For a choke of 0.9 mH that smooths 100 A of direct current, with ripple peaks estimated at 145 A, this part carries the flux through two coils of 20 turns each, whose fields add. The coils sit on bobbins 91 mm long with bores of 30.3 x 78.3 mm, on parallel axes 60 mm apart, with flanges reaching 12.3 mm beyond the leg on the sides that face each other. Measured along those axes from the coils' middle, two 3 mm spacers begin at 43.5 mm and carry a separate yoke, and at 61.5 mm on the opposite side two M5 posts, 18 mm apart, hold the part; 4,000 are needed a year.

Ripple in the flux would drive eddy currents through solid steel, so the core is a stack of 156 sheets, 0.5 mm thick. They are stamped as a U from M400-50A and interlocked in the die, which suits 4,000 stacks a year. The open end lets the wound bobbins slide on.

Each leg is 30 x 78 mm and fills its bobbin with 0.3 mm of play. At 100 A it carries 0.0009 x 100 / (40 x 0.00234) = 0.96 T, and about 1.4 T at the 145 A peaks. The back of the U is also 30 mm high, since the same flux crosses it.

Two 6.6 mm holes in the back pass the M5 screws. They narrow it to 23.4 mm, where the flux density is 0.96 x 30 / 23.4 = 1.23 T at 100 A. The 30 mm between the legs holds both inner flanges, 24.6 mm together, and keeps them 5.4 mm apart.

The model, in FreeCAD:

```python
"""Choke core."""

import FreeCAD as App
import Part
from FreeCAD import Vector

CLEAR = {3: 3.4, 4: 4.5, 5: 5.5, 6: 6.6}  # clearance holes
LEG, STACK, AIR_GAP = 30, 78, 3  # UI 90 laminations; 0.9 mH and 1 T at 100 A, and with the drive's capacitor bank of 6800 uF the choke rings at 64 Hz, well under twice the mains' 50 Hz
CORE_W, WINDOW_H = 3 * LEG, 3 * LEG + AIR_GAP
YOKE_Y = (WINDOW_H + LEG) / 2
CHOKE_SCREWS = [(x, y) for x in (-9, 9) for y in (-YOKE_Y, YOKE_Y)]

core = Part.makeBox(CORE_W, LEG + WINDOW_H - AIR_GAP, STACK, Vector(-CORE_W / 2, -YOKE_Y - LEG / 2, 0))
window = Part.makeBox(LEG, WINDOW_H, STACK, Vector(-LEG / 2, -WINDOW_H / 2, 0))
holes = [Part.makeCylinder(CLEAR[6] / 2, STACK, Vector(x, y, 0)) for x, y in CHOKE_SCREWS]
core = core.cut([window] + holes)

result = core
Part.show(result)
```
